- 200,000 a year, for the 2.4 GHz receiver of a toy quadcopter that must hear its handset at 20 m indoors.
- Datum: centre of a 0.7 mm plated hole, on the circuit board's underside, z up. The board is 0.8 mm thick. The part is soldered in this hole.
- Two chips stand on the board, each 4 × 4 mm with its top at z = 1.7, turned 20° to the x axis. Their centres are at (6.3, −0.6) and (4.2, 5.2). The part may rest on them; their contacts must not be shorted.
- Free room: within 9 mm of the point (5.7, 1.1), above y = −3.5, up to z = 3.0.
- Vibration: the rotors turn at 28,500 to 38,000 rpm, which is 475 to 633 Hz.

A quarter wave at 2.44 GHz is 300 / 2.44 / 4 = 31 mm, and the room is only 18 mm across. The antenna is therefore a folded wire: copper, 0.5 mm thick, bent on a wire former. A varnish insulates it from what it touches and burns off at the solder joint.

From the hole it rises 0.95 mm, turns level on a 1 mm radius, runs 9 mm, turns back on a 3 mm radius and runs another 9 mm. That adds up to 30 mm. The two legs lie 6 mm apart, so one crosses each chip.

The wire's axis is at z = 1.95, which rests it on both chip tops. This matters for vibration: a copper wire of this thickness and 20 mm length, held at one end only, rings at about 630 Hz, right at full rotor speed. A dab of glue on each chip leaves only a short free end and a bow that is held on both sides.

The model, in OpenSCAD:

```openscad
// Antenna. Rises from its hole in the board and lies in a hairpin on the two chips.

$fn = 96;
eps = 0.01;

BOARD_Z = 9.8;
BOARD_T = 0.8;
DECK_Z = BOARD_Z + BOARD_T;
CHIP_SIZE = [4, 4, 0.9];
ANTENNA_D = 0.5;
ANTENNA_R = 1;
ANTENNA_Z = DECK_Z + CHIP_SIZE[2] + ANTENNA_D / 2;  // it lies on both chips, and is glued to each
ANTENNA_LEG = 9;
ANTENNA_TURN = 180;
ANTENNA_TURN_R = 3;

rise = ANTENNA_Z - BOARD_Z - ANTENNA_R;

// Wire bent about the z axis, from +x towards +y
module bend(r, angle) {
    rotate_extrude(angle = angle)
        translate([r, 0])
            circle(d = ANTENNA_D);
}

module antenna() {
    // stem
    cylinder(d = ANTENNA_D, h = rise + eps);

    // knee
    translate([ANTENNA_R, 0, rise])
        rotate([90, 0, 0])
            rotate(90)
                bend(ANTENNA_R, 90);

    // leg
    translate([ANTENNA_R - eps, 0, rise + ANTENNA_R])
        rotate([0, 90, 0])
            cylinder(d = ANTENNA_D, h = ANTENNA_LEG + 2 * eps);

    translate([ANTENNA_R + ANTENNA_LEG, ANTENNA_TURN_R, rise + ANTENNA_R]) {
        // bow
        rotate(-90)
            bend(ANTENNA_TURN_R, ANTENNA_TURN);

        // leg back from the bow
        rotate(ANTENNA_TURN)
            translate([-eps, -ANTENNA_TURN_R, 0])
                rotate([0, 90, 0])
                    cylinder(d = ANTENNA_D, h = ANTENNA_LEG + eps);
    }
}

antenna();
```
